At the end of a belt-driven linear module, this part holds the idler pulley and lets the fitter tighten the belt. Take the axle's middle, 18.5 mm above the module's floor, as datum. The pulley is 35 mm over its flanges, and its bearing is 22 mm long with an 8 mm bore for a pressed pin of 30 mm. Two M5 threads in the floor lie 33 mm toward the module's end, 7.5 mm to each side. A fixed 5 mm pin stands 6 mm out of the floor, 16 mm toward the end, for a tightening screw to push against. There is room for 16 mm to each side (15.2 mm at the foot of the module's wall) and 45 mm toward the end, where the fitter's key comes in. The carriage passes overhead, 40 mm above the floor, but only 27 mm above it from 14.8 mm out on the rail's side. The belt pulls with about 250 N, and the axle must shift at least 5 mm. Each machine has two, so 240 a year.

Pulley, guide and tensioner fit into one fork that slides on the floor. It is milled from a block of 6061-T6, 51 x 30 x 26 mm.

The gap is 22.2 mm wide, for the 22 mm bearing, and leaves cheeks of 3.9 mm. The pin presses on each with 125 / (8 x 3.9) = 4 MPa. Its holes are reamed in line to 7.97 mm for a press fit.

Toward the module's end the fork drops to a foot 9 mm high, so the M5 screws can be reached from above. Their slots are 11 mm long and would allow 5.5 mm of travel. An M4 thread runs through the foot 3.5 mm above the floor. Its screw pushes on the fixed pin and draws the fork outward.

That pin cuts the travel short. The gap's end meets it after 2.5 mm inward. With the axle 33 mm from the slots' middle, like the datum from the threads, the belt's back, 17.1 mm from the axle, would rub on its top after about 2 mm outward. The axle would shift only about 4.5 mm, 0.5 mm less than it must. So the axle's holes lie 1 mm farther from the screws, 34 mm from the slots' middle. The belt then clears the pin over the slots' whole 2.75 mm outward, and with 2.5 mm inward the axle shifts 5.25 mm.

The belt pulls 18.5 mm above the floor, which makes 4.6 N m of tipping. The cheeks reach 42 mm past the screws, so these hold it with only about 110 N.

The model, in FreeCAD:

```python
"""Idler fork. x = 0 is the module's end, y = 0 the belt's middle and z = 0 the module's floor. With the slots' middle on the screws, the axle lies at x = 46, z = 18.5."""

import FreeCAD as App
import Part
from FreeCAD import Vector

MOD_FLOOR = 7
IDLER_L = 22
Y_JACK = (29, 3.5)
PIN_SEAT = 7.97  # reamed for the idlers' pressed pins
Y_BELT_U = 22.5
Y_SHAFT_W = 25.5
Y_IDLER_S = 45
AXLE_SHIFT = 1  # the axle's holes lie so much farther from the screws, so that the belt clears the fixed pin
FORK_H = 26
FORK_FOOT = 9
Y_FORK_SCREWS = [(12, Y_BELT_U - 7.5), (12, Y_BELT_U + 7.5)]
PX = Vector(1, 0, 0)
NY = Vector(0, -1, 0)
CLEAR = {3: 3.4, 4: 4.5, 5: 5.5, 6: 6.6, 8: 9}  # clearance holes


def block(x0, x1, y0, y1, z0, z1):
    return Part.makeBox(x1 - x0, y1 - y0, z1 - z0, Vector(x0, y0, z0))


def holes(shape, d, points, way, depth, bore=None, sink=None):
    """Holes from points along way; bore is a counterbore's diameter and depth, sink a 90 degree countersink's diameter."""
    for p in points:
        shape = shape.cut(Part.makeCylinder(d / 2, depth, p, way))
        if bore:
            shape = shape.cut(Part.makeCylinder(bore[0] / 2, bore[1], p, way))
        if sink:
            mouth = bore[0] if bore else d
            shape = shape.cut(Part.makeCone(sink / 2, mouth / 2, (sink - mouth) / 2, p, way))
    return shape


def rounded(x0, x1, y0, y1, z0, z1, r):
    """A block with rounded upright edges."""
    box = block(x0, x1, y0, y1, z0, z1)
    upright = [e for e in box.Edges if e.BoundBox.ZLength > (z1 - z0) / 2]
    return box.makeFillet(r, upright)


def slot(x, y, length, width, z0, z1):
    r, s = width / 2, (length - width) / 2
    a, b = Vector(x - s, y - r, z0), Vector(x + s, y - r, z0)
    c, d = Vector(x + s, y + r, z0), Vector(x - s, y + r, z0)
    wire = Part.Wire([
        Part.LineSegment(a, b).toShape(),
        Part.Arc(b, Vector(x + s + r, y, z0), c).toShape(),
        Part.LineSegment(c, d).toShape(),
        Part.Arc(d, Vector(x - s - r, y, z0), a).toShape(),
    ])
    return Part.Face(wire).extrude(Vector(0, 0, z1 - z0))


half, gap = IDLER_L / 2 + 4, IDLER_L / 2 + 0.1
fork = rounded(3, Y_IDLER_S + 9, -half, half, 0, FORK_H, 2)
fork = fork.cut(rounded(Y_IDLER_S - 21, Y_IDLER_S + 20, -gap, gap, 0, FORK_H, 5.5))
fork = fork.cut(block(0, Y_IDLER_S - 25, -half, half, FORK_FOOT, FORK_H))
for s, u in Y_FORK_SCREWS:
    fork = fork.cut(slot(s, u - Y_BELT_U, 11, CLEAR[5], 0, FORK_H))
fork = holes(fork, PIN_SEAT, [Vector(Y_IDLER_S + AXLE_SHIFT, half, Y_SHAFT_W - MOD_FLOOR)], NY, 2 * half, sink=8.8)
fork = holes(fork, 4, [Vector(3, 0, Y_JACK[1])], PX, Y_IDLER_S - 24, bore=(CLEAR[4], 8))

result = fork
Part.show(result)
```
